Datum: the middle of the flat chassis floor that the tray stands on.

- Job: hold a rover's battery so that it can be changed in the field without tools.
- Battery: 76 x 34 x 27 mm, 155 g, soft-cased. It lies on a foam pad of its own length and width, 2 mm thick.
- Strap: 20 mm wide, 1 mm thick, right round the battery.
- Floor: two M3 threads, 20 mm before and behind the datum. Round the datum it has a pocket 30 mm long, 28 mm wide and 11 mm deep. It is 54 mm wide, but only 25 mm from 28 mm before and behind the datum onward, so the tray's corners overhang it.
- Way out: sideways, through a window 84 mm long whose opening runs from 9 to 42 mm above the floor. The side plates are 27 mm from the middle.
- It must hold on rough ground, on steep banks and upside down; allow a jolt of 15 N.
- 50 a year.

Fifty trays a year don't pay for a mould. Milling would work, but the strap's tunnel and the thin rim take several set-ups. Printed in PA12 powder it is one job, and the nylon is tough and kind to a soft battery case.

The rim does the holding sideways and endways; the strap only keeps the pack down. The room inside is 77 x 35 mm, half a millimetre of play all round, with 2 mm walls. The rim stands 7 mm above the pad, 12 mm above the chassis. To come out, the pack must be lifted over it and still pass under the window's top edge: 12 + 27 = 39 mm, which leaves 3 mm.

The strap runs under the tray in a channel 1.2 mm high, with 1.8 mm of floor left above it. The rim is open for 21 mm on each side, so the strap lies close to the pack. Both screws are countersunk, so no head presses into the battery.

CAD program (CadQuery, mm):

```python
"""Battery tray."""

import cadquery as cq

COUNTERSINK = 1.8
BATTERY, PAD_T, STRAP_W, STRAP_T = (76, 34, 27), 2, 20, 1  # a short crawler pack
TRAY_FLOOR, TRAY_WALL, TRAY_RIM, TRAY_PLAY, TRAY_SCREW_X = 3, 2, 7, 0.5, 20  # the rim stands above the pad
FOOT = (True, True, False)

TRAY_ROOM = (BATTERY[0] + 2 * TRAY_PLAY, BATTERY[1] + 2 * TRAY_PLAY)
STRAP_WAY = STRAP_T + 0.2


def make_battery_tray():
    """Its rim stops the pack all round. The strap passes under its floor, through a gap in each side."""
    height = TRAY_FLOOR + PAD_T + TRAY_RIM
    room = (
        cq.Workplane("XY", origin=(0, 0, TRAY_FLOOR))
        .box(*TRAY_ROOM, height, centered=FOOT)
        .edges("|Z")
        .fillet(2)
    )
    strap_w = STRAP_W + 2 * TRAY_PLAY
    strap = (
        cq.Workplane("XY")
        .box(strap_w, 2 * BATTERY[1], height, centered=FOOT)
        .cut(cq.Workplane("XY", origin=(0, 0, STRAP_WAY)).box(strap_w, BATTERY[1], height, centered=FOOT))
    )
    return (
        cq.Workplane("XY")
        .box(TRAY_ROOM[0] + 2 * TRAY_WALL, TRAY_ROOM[1] + 2 * TRAY_WALL, height, centered=FOOT)
        .edges("|Z")
        .fillet(2 + TRAY_WALL)
        .cut(room)
        .cut(strap)
        .copyWorkplane(cq.Workplane("XY", origin=(0, 0, TRAY_FLOOR)))
        .pushPoints([(s * TRAY_SCREW_X, 0) for s in (-1, 1)])
        .cskHole(3.4, 3.4 + 2 * (COUNTERSINK - 0.1), 90)
    )


result = make_battery_tray()
```
